A pair of bearings set back to back carries the output hub of an exoskeleton joint, and this part sets their preload from the hub's end. Take the end face of the taper roller bearing's inner ring as the datum; that face runs from 20.6 to 28 mm in diameter. The hub's M20 × 1 thread ends 5 mm above it; a relief takes the first 0.5 mm of that length and a chamfer the last 0.7 mm. A fixed cap surrounds the place with a 32 mm bore and closes it 6 mm above the datum. Allow for 8 kN of axial thrust, which is the bearing's whole radial load at a hard heel strike taken as an upper limit. The part runs in grease, is set once by hand and may be reset in service; 480 are needed a year.

The room is a ring between a 20 mm thread and a 32 mm bore, so the nut is round, 30 mm across, with 1 mm to spare all round. A hexagon would waste that room and leave no space for a socket.

It is 5 mm high, flush with the hub's end. Between the hub's relief and its chamfer 5 − 0.5 − 0.7 = 3.8 mm of thread engage. The thread then shears over about π × 20 × 3.8 × 0.5 = 119 mm², and 8 kN gives 67 MPa, which is easy for C45.

The first 0.5 mm is turned down to 25 mm, so the nut presses only on the inner ring's face and not past its edge. Thread and bearing face are cut in one chucking. A face out of square would tilt the ring and spoil the preload.

Two 2.5 mm holes, 3 mm deep on a 25 mm circle, take a pin spanner from above. They lie in the middle of the wall with 1.25 mm on either side.

Nothing in the nut's shape keeps it from turning back as the joint swings, so it goes on with medium thread lock, on threads wiped free of grease. That grade can be undone, and is put on afresh at each resetting.

The model, in CadQuery:

```python
"""Preload nut."""

import cadquery as cq

LID_BEARING = (20, 37, 12)
HUB_THREAD = LID_BEARING[0]
NUT_WALL = 5
NUT_H = 5


def nut_profile(thread):
    r = thread / 2
    return [(r, 0), (r + NUT_WALL / 2, 0), (r + NUT_WALL / 2, 0.5), (r + NUT_WALL, 0.5), (r + NUT_WALL, NUT_H), (r, NUT_H)]


def nut_pins(thread):
    return [(way * (thread + NUT_WALL) / 2, 0) for way in (-1, 1)]


thread = HUB_THREAD

nut = (
    cq.Workplane("XZ")
    .polyline(nut_profile(thread))
    .close()
    .revolve(360, (0, 0, 0), (0, 1, 0))
    .faces(">Z")
    .workplane(origin=(0, 0, NUT_H))
    .pushPoints(nut_pins(thread))
    .hole(2.5, 3)  # for a pin spanner
)

result = nut
```
